- Front of a small water chiller's cabinet: it carries the instruments and helps to hold up the lid.
- Datum: x from the middle, y back from the front face, z from the ground.
- Cabinet 350 mm wide; base's underside at z 70, lid's underside at 579. Side panels begin at y 36; lintels over them begin at y 35.
- Pressure gauge at x −119, z 516: body 62 mm, three M3 screws on a 76 mm circle.
- Temperature controller at x 13, z 520: snaps into 92 × 45 mm, 1 mm sheet.
- Cam switch at x 117, z 508: shaft 8 mm, four M4 screws on a 48 mm square.
- A 12 mm clear level tube stands behind at x −149; show water from z 230 to 380.
- The lid takes one M4 screw through its left skirt at y 20, z 568.
- Wet hands and splashes. 120 a year.

One sheet can be both panel and frame. It is 1 mm steel, laser-cut and folded twice into a channel whose 35 mm returns are the cabinet's front corner posts. The side panels fit behind them and the lintels weld to them, so no separate frame is needed.

It stands from z 70 to 577.5, which leaves 1.5 mm under the lid. Welded to base and lintels, it is then powder coated as one cabinet.

The laser cuts every opening in the flat: 63 mm for the gauge, 92 × 45 for the controller, 12 mm for the switch's shaft. Between the gauge's nearest screw hole and the controller's opening 51 mm of sheet remains. The level slot is 165 mm long, from z 221.5 to 386.5, and 10 mm wide, narrower than the tube behind it.

Gauge and lid screws go into clinch nuts, because 1 mm sheet holds no useful thread.

CAD program (build123d, mm):

```python
"""Chiller front."""

from build123d import *

SKIN = 1
BEND_R = 1.5
CLEAR = {3: 3.4, 4: 4.5, 5: 5.5, 6: 6.6}
CLINCH = {3: (4.2, 6.3, 1.5), 4: (5.4, 7.9, 2), 5: (6.4, 8.7, 2)}  # hole, body, height
CH_W = 350
CH_D = 490
CH_Z = 70
CH_TOP = 580
CH_HALF = CH_W / 2
CH_POST = 35
GAUGE_X = -119
GAUGE_Z = 516
GAUGE_D = 62
GAUGE_PCD = 76
THERMOSTAT_X = 13
THERMOSTAT_Z = 520
THERMOSTAT_CUT = (92, 45)
CAM_X = 117
CAM_Z = 508
CAM_HOLES = 48
LEVEL_X, LEVEL_Z, LEVEL_SLOT = -149, 304, (165, 10)
X, Y, Z = Vector(1, 0, 0), Vector(0, 1, 0), Vector(0, 0, 1)
UP = (Align.CENTER, Align.CENTER, Align.MIN)
CUT = Mode.SUBTRACT


def facing(way, *points):
    """Places at these points with z along way; on upright faces y points up."""
    across = X if abs(way.Z) > 0.99 else Z.cross(way)
    return [Plane(point, across, way).location for point in points]


def within(places, *inner):
    return [place * one for place in places for one in inner]


def corners(length, width, z=0):
    return [Pos(x * length / 2, y * width / 2, z) for x in (-1, 1) for y in (-1, 1)]


LID_SCREWS = facing(Y, *[(x, CH_D + SKIN, CH_TOP - 12) for x in (-160, 160)]) + facing(-X, (-CH_HALF - SKIN, 20, CH_TOP - 12))
GAUGE, THERMOSTAT, CAM = facing(-Y, (GAUGE_X, 0, GAUGE_Z), (THERMOSTAT_X, 0, THERMOSTAT_Z), (CAM_X, 0, CAM_Z))
GAUGE_EARS = [Rot(0, 0, 120 * k) * Pos(0, GAUGE_PCD / 2, 2) for k in range(3)]


def rod(d, z0, z1, places=(Pos(),), mode=Mode.ADD):
    with Locations(*within(places, Pos(0, 0, z0))):
        Cylinder(d / 2, z1 - z0, align=UP, mode=mode)


def slab(length, width, z0, z1, radius=0, places=(Pos(),), mode=Mode.ADD, taper=0):
    with BuildSketch(*[Plane(place).offset(z0) for place in places], mode=Mode.PRIVATE) as outline:
        RectangleRounded(length, width, radius) if radius else Rectangle(length, width)
    extrude(outline.sketch, z1 - z0, taper=taper, mode=mode)


def holes(places, d, depth=8):
    rod(d, -depth, 0.5, places, CUT)


def fold(axis, line, t, start, end):
    """Bent sheet along an axis. The metal lies left of the line, which is given in the other two axes."""
    points = [Vector(*point) for point in line]
    ways = [(b - a).normalized() for a, b in zip(points, points[1:])]
    pairs = list(zip([ways[0], *ways], [*ways, ways[-1]]))
    others = [point + Z.cross(a + b) * (t / (1 + a.dot(b))) for point, (a, b) in zip(points, pairs)]
    radius = max(BEND_R, t)
    plane = {"x": Plane.YZ.offset(start), "y": Plane.XZ.offset(-start), "z": Plane.XY.offset(start)}[axis]
    with BuildSketch(plane) as section:
        Polygon(*points, *others[::-1], align=None)
        for point, other, (a, b) in list(zip(points, others, pairs))[1:-1]:
            outside, inside = (point, other) if a.cross(b).Z > 0 else (other, point)
            fillet(section.vertices().sort_by_distance(inside)[0], radius)
            fillet(section.vertices().sort_by_distance(outside)[0], radius + t)
    extrude(section.sketch, end - start, dir={"x": X, "y": Y, "z": Z}[axis])


WALL_TOP = CH_TOP - SKIN - BEND_R

with BuildPart() as front:
    fold("z", [(-CH_HALF, CH_POST), (-CH_HALF, 0), (CH_HALF, 0), (CH_HALF, CH_POST)], SKIN, CH_Z, WALL_TOP)
    holes([GAUGE], GAUGE_D + 1)
    holes(within([GAUGE], *GAUGE_EARS), CLINCH[3][0])
    holes(LID_SCREWS[2:], CLINCH[4][0])
    slab(*THERMOSTAT_CUT, -SKIN, 0, places=[THERMOSTAT], mode=CUT)
    holes([CAM], 12)
    holes(within([CAM], *corners(CAM_HOLES, CAM_HOLES)), CLEAR[4])
    with BuildSketch(Plane((LEVEL_X, 0, LEVEL_Z), Z, Y)):
        SlotOverall(*LEVEL_SLOT)
    extrude(amount=SKIN, mode=CUT)

result = front.part
```
